The rear of a welding robot's elbow barrel needs closing, and the closure also carries the roll drive. Datum: elbow axis; x forward, y left, z up.

- Housing: rear face at x 70, with a 140 H7 bore on the roll axis (y 0, z 210). Its outline is a circle of radius 86 there, joined to two of radius 36 at y −84, z 180 and 240.
- M5 threads: four at 78 mm radius, at ±33° and ±95° from +y; two at y −102, z 174 and 246.
- Torch cable sleeve: 48 mm seat on the roll axis, with a shoulder in front at x 73.
- Gearbox: flange against x 48 from behind, axis y −78, z 210; 54 mm body, four M5 on 70 mm, at 45° to y and z. Its nose is centred in the housing. Peak torque 24 N m.
- Motor hood: rim y −116 to −39, z 158 to 256, sealed on a flat at x 48; M4 screws at y −66, z 151 and 263.
- Motor wires must pass inside the hood.
- IP54; 400 a year.

Two parallel faces 22 mm apart do most of the work, so I take a solid A356 plate, sand cast without a core and milled on both sides. A 3 mm spigot, 0.04 mm under the 140 bore, centres it and with it the sleeve, which is pressed in from the front against its shoulder.

The gearbox is already centred by its nose. A second fit would fight the first, so its hole here is 54.5 mm. Its four screws see 24 / (4 × 0.035) = 171 N each, and their threads are 14 mm deep.

The outer edge is rounded by 14 mm, which would leave part of the hood's rim hanging in the air. A square-edged land therefore follows the rim and stands just over 1 mm outside it, for the sealant. The cover's own screws are sunk 12 mm. Two of them lie under the hood, so the hood comes off first. A 16 mm hole inside the rim takes the wires. Its centre is 68 mm from the roll axis, so the housing's face covers 68 + 8 − 70 = 6 mm of it, and the way through is 10 mm wide. The motor's 4.4 mm encoder cable and eight thin wires share it.

CAD program (CadQuery, mm):

```python
"""Barrel cover."""

import math
import cadquery as cq

J4_Z = 210
STOCK = 2.5  # on cast faces that are machined
DRAFT = 1.5
LEAD_IN = 0.5
FIT = 0.04  # comes off a spigot or shaft that slides into its bore
PITCH = {4: 0.7, 5: 0.8}
CLEAR = {5: 5.5}
HEAD = {5: 8.5}


def polar(r, angle, centre=(0, 0)):
    return centre[0] + r * math.cos(math.radians(angle)), centre[1] + r * math.sin(math.radians(angle))


def circle_of(count, pcd, start=0, centre=(0, 0)):
    return [polar(pcd / 2, start + 360 * k / count, centre) for k in range(count)]


def grid(us, vs):
    return [(u, v) for u in us for v in vs]


def rounded(u0, u1, v0, v1, r):
    """The discs at the corners of a rounded rectangle."""
    return [(u0 + r, v0 + r, r), (u1 - r, v0 + r, r), (u1 - r, v1 - r, r), (u0 + r, v1 - r, r)]


def inset(discs, by):
    return [(u, v, r - by) for u, v, r in discs]


def arcs(discs):
    """An outline is a band drawn anticlockwise round discs (u, v, r). Gives each disc with the angles at which the band meets and leaves it."""
    normals = [math.degrees(math.atan2(b[1] - a[1], b[0] - a[0]) + math.asin((a[2] - b[2]) / math.dist(a[:2], b[:2]))) - 90 for a, b in zip(discs, discs[1:] + discs[:1])]
    return [(disc, a, a + (b - a) % 360) for disc, a, b in zip(discs, normals[-1:] + normals, normals)]


def outline(level, discs):
    bends = [[polar(r, t, (u, v)) for t in (a, (a + b) / 2, b)] for (u, v, r), a, b in arcs(discs)]
    start, middle, end = bends[0]
    band = cq.Workplane("YZ", origin=(level, 0, 0)).moveTo(*start).threePointArc(middle, end)
    for start, middle, end in bends[1:]:
        band = band.lineTo(*start).threePointArc(middle, end)
    return band.close().val()


def prism(discs, start, end, draft):
    """An outline drawn along x from start to end, narrowing by the draft."""
    far = inset(discs, abs(end - start) * math.tan(math.radians(draft)))
    return cq.Workplane(obj=cq.Solid.makeLoft([outline(start, discs), outline(end, far)], True))


J4_AT = (0, J4_Z)
BARREL_REAR = 70
BARREL_REAR_R = 86
J4_WHEEL_R = 60
J4_PINION_R = 18
J4_MOTOR_AT = (-J4_WHEEL_R - J4_PINION_R, J4_Z)
BULGE = [(J4_MOTOR_AT[0] - 6, J4_Z + z, 36) for z in (30, -30)]
BARREL_COVER_SPOTS = [polar(78, a, J4_AT) for a in (-95, -33, 33, 95)]
BULGE_SPOTS = grid((J4_MOTOR_AT[0] - 24,), (J4_Z + 36, J4_Z - 36))  # inside the rim of the J4 motor's hood
BARREL_COVER_X = 48
SLEEVE_SEAT = 48
GEARHEAD_PILOT = 54
GEARHEAD_PCD = 70
BARREL_COVER = [(*J4_AT, BARREL_REAR_R + 0.5), *BULGE]
J4_HOOD = rounded(J4_MOTOR_AT[0] - 38, J4_MOTOR_AT[0] + 39, J4_Z - 52, J4_Z + 46, 14)
J4_HOOD_SEAT = inset(J4_HOOD, -2)  # the hood's whole rim lies on this land in neutral-cure silicone, and its two screws have nylon patches
J4_HOOD_SPOTS = grid((J4_MOTOR_AT[0] + 12,), (J4_Z + 53, J4_Z - 59))


def holes(spots, d, depth):
    """Round cutters that go in from the cover's outer face."""
    return cq.Workplane("YZ", origin=(BARREL_COVER_X, 0, 0)).pushPoints(spots).circle(d / 2).extrude(depth)


def tapped(spots, m, depth):
    """A tapped hole is drilled three pitches deeper than its thread."""
    return holes(spots, m, depth).union(holes(spots, round(m - PITCH[m], 1), depth + 3 * PITCH[m]))


def barrel_cover_skin():
    front, rear = BARREL_REAR + 3 + STOCK, BARREL_COVER_X - 2
    skin = prism(BARREL_COVER, front, rear, 3).faces("<X").edges().fillet(14)
    return skin.union(prism(J4_HOOD_SEAT, front, rear, DRAFT))


thickness = BARREL_REAR - BARREL_COVER_X
faced = cq.Workplane("YZ", origin=(BARREL_COVER_X, 0, J4_Z)).rect(300, 300).extrude(thickness)
spigot = cq.Workplane("YZ", origin=(BARREL_REAR, 0, J4_Z)).circle((140 - FIT) / 2).extrude(3)

cover = (
    barrel_cover_skin()
    .intersect(faced)
    .union(spigot)
    .cut(holes([J4_AT], SLEEVE_SEAT, 26))
    .faces(">X").edges().chamfer(LEAD_IN)
)
cover = (
    cover
    .cut(holes([J4_MOTOR_AT], GEARHEAD_PILOT + 0.5, 26))  # the gearbox is centred by its nose, in the housing
    .cut(holes(BARREL_COVER_SPOTS, CLEAR[5], thickness))
    .cut(holes(BARREL_COVER_SPOTS, 18, 12))
    .cut(holes(BULGE_SPOTS, CLEAR[5], thickness))
    .cut(holes(BULGE_SPOTS, HEAD[5] + 1, 12))
    .cut(holes([(-55, J4_Z - 40)], 16, 26))
    .cut(tapped(circle_of(4, GEARHEAD_PCD, 45, J4_MOTOR_AT), 5, 14))
    .cut(tapped(J4_HOOD_SPOTS, 4, 10))
)

result = cover
```
